Needed: a seal between the floor of a vacuum gripper and the plate above it. The space that it encloses links sixteen suction cups to one pump.

Measured from the common centre:
- Plate: 146 x 200 mm, corner radius 12.
- Floor: flat and milled. Cup threads of 9.7 mm lie on a 4 x 4 grid, 36 x 52 mm apart, and all must open into the enclosed space.
- Ten metal sleeves, 6 mm outside and 2.5 mm long, each with an M4 screw through it, keep plate and floor apart. They stand at (±66.5, 0), (±66.5, ±72) and (±30, ±93.5).
- Vacuum: 60 kPa, switched some five times a minute.
- Air from the cups carries carton dust; a trace of pump grease is possible.
- The plate is taken off for cleaning. 300 pieces a year.

The seal is flat and 300 a year don't pay for a mould, so it is laser-cut from NBR sheet, which stands a trace of grease.

The sleeves fix the gap at 2.5 mm. Sheet of 3 mm is therefore squeezed by 17%, however hard the screws are pulled, and it springs back when the plate comes off.

The outline follows the plate. One window of 120 x 174 mm makes the whole middle the vacuum space, so no channels have to be milled in the floor. The outermost cup threads end 1.1 mm inside it on the long sides and 4.1 mm on the short ones. That is with the rubber free: squeezed, the frame spreads by 1.3 mm on average on each side (13 x 0.5 / 2.5 / 2), so on the long sides it hangs over the threads' rims by up to 1 mm. Of their 9.7 mm enough stays open.

That leaves a frame 13 mm wide. The sleeves stand in the middle of it, in holes of 6.2 mm, with 3.4 mm of rubber on either side. At each hole only the inner strip seals, as air can get in past the screw; the outer one holds the frame on its sleeves.

CAD program (FreeCAD, mm):

```python
"""Manifold gasket. Its window is the vacuum gallery over the cups."""

import FreeCAD as App
import Part
from FreeCAD import Vector

MANIFOLD_SIZE = (146, 200)
MANIFOLD_WINDOW = (120, 174)
MANIFOLD_GASKET = 3
MANIFOLD_SCREWS = [(x, y) for x in (-66.5, 66.5) for y in (-72, 0, 72)] + [(x, y) for x in (-30, 30) for y in (-93.5, 93.5)]
MANIFOLD_SLEEVE = (4.3, 6, 2.5)  # bore, outside and length of the sleeves that the screws clamp


def rounded_plate(width, length, radius):
    plate = Part.makeBox(width, length, MANIFOLD_GASKET, Vector(-width / 2, -length / 2, 0))
    corners = [e for e in plate.Edges if e.BoundBox.ZLength > MANIFOLD_GASKET / 2]
    return plate.makeFillet(radius, corners)


gasket = rounded_plate(*MANIFOLD_SIZE, 12)
window = rounded_plate(*MANIFOLD_WINDOW, 6)
holes = [Part.makeCylinder(MANIFOLD_SLEEVE[1] / 2 + 0.1, MANIFOLD_GASKET, Vector(x, y, 0)) for x, y in MANIFOLD_SCREWS]

result = gasket.cut([window] + holes)
Part.show(result)
```
